In a wet bench, acid wells up through each of two etch baths and spills over all four walls of the tank. This part is the tank's front wall and also its rear wall.
- It stands on the tank's floor, the datum, between side walls 204 mm apart. Floor and side walls are PVDF.
- Wafers stand on a grid 40 mm above the floor, and their tops are 161 mm above the grid. Acid must cover them by at least 10 mm.
- In front, the floor of the overflow trough meets it, its top at 185 mm. The trough's outer walls end at 245 mm.
- 15 L/min flows over the four walls together. It should spill along the whole edge, even when the bench is slightly out of level.
- The medium is buffered hydrofluoric acid at up to 85 °C, about 1.1 kg/L. The front wall is dry outside, below the trough.
- 160 a year.

Hot hydrofluoric acid and PVDF neighbours settle the material: PVDF, routed from 6 mm sheet, 204 × 225 mm.

The wafers' tops are 40 + 161 = 201 mm above the floor, so the acid must stand at 211 mm or more. I set the low points of the edge at 215 mm, which gives 14 mm of cover and still leaves a 30 mm drop to the trough's floor.

The edge is scalloped, with five valleys 10 mm deep. The acid leaves in five streams that are deeper than a film over a straight edge would be, so a tank slightly out of level still spills at each of them. Crests at both ends meet the side walls.

At the floor the acid presses with 0.215 × 1100 × 9.81 = 2300 Pa. A strip of wall there, held only at its ends, would see 0.0023 × 204² / 8 / (6² / 6) = 2 MPa, and the weld along the floor helps it.

The model, in FreeCAD:

```python
"""Bath weir."""

import math

import FreeCAD as App
import Part
from FreeCAD import Vector

WEIR_T = 6
TANK_X = 102
TANK_Z = (635, 860)
SCALLOPS, SCALLOP_DEEP = 5, 10
BATH_WEIR = ((-TANK_X, TANK_X), (0, WEIR_T), TANK_Z)


def size(ends):
    return ends[1] - ends[0]


def across(room):
    """The axis along which a board is thin."""
    return min((2, 1, 0), key=lambda k: size(room[k]))


def extent(room):
    return [ends for k, ends in enumerate(room) if k != across(room)]


def thick(room):
    return size(room[across(room)])


def datum(room):
    """The shift that takes the bench's sizes and leaves the board lying flat, its corner at the origin."""
    u, v = extent(room)
    return Vector(-u[0], -v[0], 0)


def scallops(ends, top):
    """A weir's edge: crests at both ends, valleys between."""
    step, half = size(ends) / SCALLOPS / 4, SCALLOP_DEEP / 2
    r = (step**2 + half**2) / (2 * half)
    points = [Vector(ends[0] + k * step, top - half * (0, 1, 2, 1)[k % 4], 0) for k in range(4 * SCALLOPS + 1)]

    # Halfway along the half crest at each end
    a = math.asin(step / r) / 2
    dx, dy = r * math.sin(a), r * (1 - math.cos(a))

    arcs = [Part.Arc(points[0], Vector(ends[0] + dx, top - dy, 0), points[1])]
    for k in range(1, len(points) - 2, 2):
        arcs.append(Part.Arc(*points[k : k + 3]))
    arcs.append(Part.Arc(points[-2], Vector(ends[1] - dx, top - dy, 0), points[-1]))
    return [arc.toShape() for arc in arcs]


room = BATH_WEIR
u, v = extent(room)

sides = Part.makePolygon([
    Vector(u[1], v[1], 0),
    Vector(u[1], v[0], 0),
    Vector(u[0], v[0], 0),
    Vector(u[0], v[1], 0),
])
outline = Part.Wire(scallops(u, v[1]) + sides.Edges)
board = Part.Face(outline).extrude(Vector(0, 0, thick(room)))

result = board.translated(datum(room))
Part.show(result)
```
